Clean air leaves a robot vacuum's dust bin through a window and must reach the eye of its blower. This duct joins them, just under the robot's top.

Datum: floor under the robot's centre; x right, y ahead, z up, in mm.
- Bin window: x −66 to −30, z 51 to 62, in a wall at y −68; a foam frame, 3.2 thick when free, seals it.
- Blower: axis x −42, y 22; top face z 57; eye 28 across, with a 1.8 foam ring. Pilot holes for 2.2 screws at x −68 and −16, y 22.
- A welded lid, 1.5 thick, closes the duct; the shell lies at z 70.
- Another duct passes below: top z 56.8 ahead of y −39; behind that it stays left of x −70.5.
- Suction 3,000 Pa; fine dust.
- 50,000 a year.

Height is the problem: between the lower duct and the shell there are 13 mm. The duct therefore runs as a flat trough from z 58.2 to 68.2, with the lid ending at 69.7. Behind y −42 its floor slopes down to z 47.5, so that it meets the whole bin window.

With 1.5 mm walls the flat part is 8.5 mm high inside and about 33 mm wide, or 280 mm² at its narrowest. The window has some 390 mm². Rounded inside corners ease the flow.

The end stops 2 mm before the bin and squeezes the foam frame from 3.2 mm. Two bosses stand on the blower and hold the floor 1.2 mm above it, which squeezes the 1.8 mm ring by a third.

ABS moulds well in this shape and welds to its lid. The trough is open at the top for the core; one slide forms the window. Elsewhere the outside of the wall leans out by 0.6° toward the top. Above the two screw ears that would be 0.09 mm over its 8.5 mm, and would catch the upper half of the mould. The wall there is therefore 0.2 mm thicker at its foot, and no thicker at the top, so that it leans inward instead.

CAD program (build123d, mm):

```python
"""Suction duct."""

import math
from build123d import *

THIN = 1.6
DRAFT = 0.6  # degrees
SHUT_DRAFT = 3  # where the mould's halves shut on each other
THIN_COVE = THIN / 2
SMALL_CLEAR = 2.5
FAN_AT = (-42, 22)
FAN_Z = (43, 57)
FAN_EYE = 28
DUCT_Z, DUCT_WALL, DUCT_SCREWS = (58.2, 68.2), 1.5, [(FAN_AT[0] - 26, FAN_AT[1]), (FAN_AT[0] + 26, FAN_AT[1])]
OUTLET = (-66, -30, 51, 62)  # x and z of the bin's window to the fan
DUCT_END = -66


def heading(a, b):
    return math.degrees(math.atan2(b[1] - a[1], b[0] - a[0]))


FRONT = Plane((0, 0, 0), x_dir=(1, 0, 0), z_dir=(0, -1, 0))  # sketches in x and z; its z is -y


def rect(x0, x1, y0, y1, r=0):
    with BuildSketch() as sketch:
        with Locations(((x0 + x1) / 2, (y0 + y1) / 2)):
            Rectangle(abs(x1 - x0), abs(y1 - y0))
        if r:
            fillet(sketch.vertices(), r)
    return sketch.sketch


def discs(places, d):
    with BuildSketch() as sketch:
        with Locations(*places):
            Circle(d / 2)
    return sketch.sketch


def disc(d, at=(0, 0)):
    return discs([at], d)


def outline(*points):
    area = sum(a[0] * b[1] - a[1] * b[0] for a, b in zip(points, points[1:] + points[:1]))
    with BuildSketch() as sketch:
        Polygon(*(points if area > 0 else points[::-1]), align=None)
    return sketch.sketch


def slot(a, b, width):
    with BuildSketch() as sketch:
        with Locations(((a[0] + b[0]) / 2, (a[1] + b[1]) / 2)):
            SlotCenterToCenter(math.dist(a, b), width, rotation=heading(a, b))
    return sketch.sketch


def drafted(sketch, z0, z1, draft=DRAFT, on=Plane.XY):
    """The sketch, laid at z0 and drawn out to z1; it narrows on the way, or widens if the draft is negative."""
    solids = []
    for face in sketch.faces():
        solid = Solid.extrude(face.moved(Pos(0, 0, z0)), (0, 0, z1 - z0))
        if draft:
            solid = solid.draft([f for f in solid.faces() if abs(f.normal_at().Z) < 0.5], Plane((0, 0, z0), z_dir=(0, 0, z1 - z0)), draft)
        solids.append(solid.moved(on.location))
    return solids[0] if len(solids) == 1 else Part(solids)


def pad(sketch, z0, z1, draft=DRAFT, on=Plane.XY):
    add(drafted(sketch, z0, z1, draft, on))


def pocket(sketch, z0, z1, draft=DRAFT, on=Plane.XY):
    add(drafted(sketch, z0, z1, draft, on), mode=Mode.SUBTRACT)


def creases(shape, inside=True):
    """A shape's sharp inside corners, or its sharp outside edges."""
    sides = {}
    for face in shape.faces():
        for edge in face.edges():
            sides.setdefault(edge, []).append((face, edge))
    found = ShapeList()
    for (face, edge), (other, _) in (pair for pair in sides.values() if len(pair) == 2):
        first, second = face.normal_at(edge @ 0.5), other.normal_at(edge @ 0.5)
        if first.get_angle(second) > 20 and (first.cross(second).dot(edge % 0.5) < 0) == inside:
            found.append(edge)
    return found


def duct_plan(by=0.0):
    left, right, (x, y) = OUTLET[0] - 3.5 - by, OUTLET[1] + 3.5 + by, FAN_AT
    return outline((left, DUCT_END - by), (right, DUCT_END - by), (x + 17 + by, y), (x - 17 - by, y), (left, -40)) + disc(2 * (18.5 + by), FAN_AT)


def duct_form(t):
    """The suction duct, t inside its skin; its floor dips to the bin's window."""
    low, high = DUCT_Z
    side = outline((-70, OUTLET[2] - 3.5 + t), (-54 - t / 2, OUTLET[2] - 3.5 + t), (-42 - t / 2, low + t), (50, low + t), (50, 80), (-70, 80))
    return drafted(duct_plan(-t), high + t, 40) & drafted(side, -80, 0, 0, Plane.YZ)


low = DUCT_Z[0]
with BuildPart() as duct:
    add(duct_form(0))
    pad(slot(*DUCT_SCREWS, 7), low + DUCT_WALL, low)
    # above these ears the wall leans inward, to free the upper half of the mould
    add(drafted(disc(2 * 18.5, FAN_AT), DUCT_Z[1], low + DUCT_WALL, -DRAFT) & drafted(slot(*DUCT_SCREWS, 7), low + DUCT_WALL, DUCT_Z[1], -SHUT_DRAFT))
    pad(discs(DUCT_SCREWS, 6), low, FAN_Z[1])
    way = duct_form(DUCT_WALL).solid()
    add(way.fillet(THIN_COVE, creases(way, False).filter_by_position(Axis.Z, 0, DUCT_Z[1])), mode=Mode.SUBTRACT)
    pocket(disc(FAN_EYE, FAN_AT) + discs(DUCT_SCREWS, SMALL_CLEAR), FAN_Z[1], low + DUCT_WALL, 0)
    pocket(rect(*OUTLET, 1.5), -DUCT_END + 1, -DUCT_END - 2.2, 0, FRONT)

result = duct.part
```
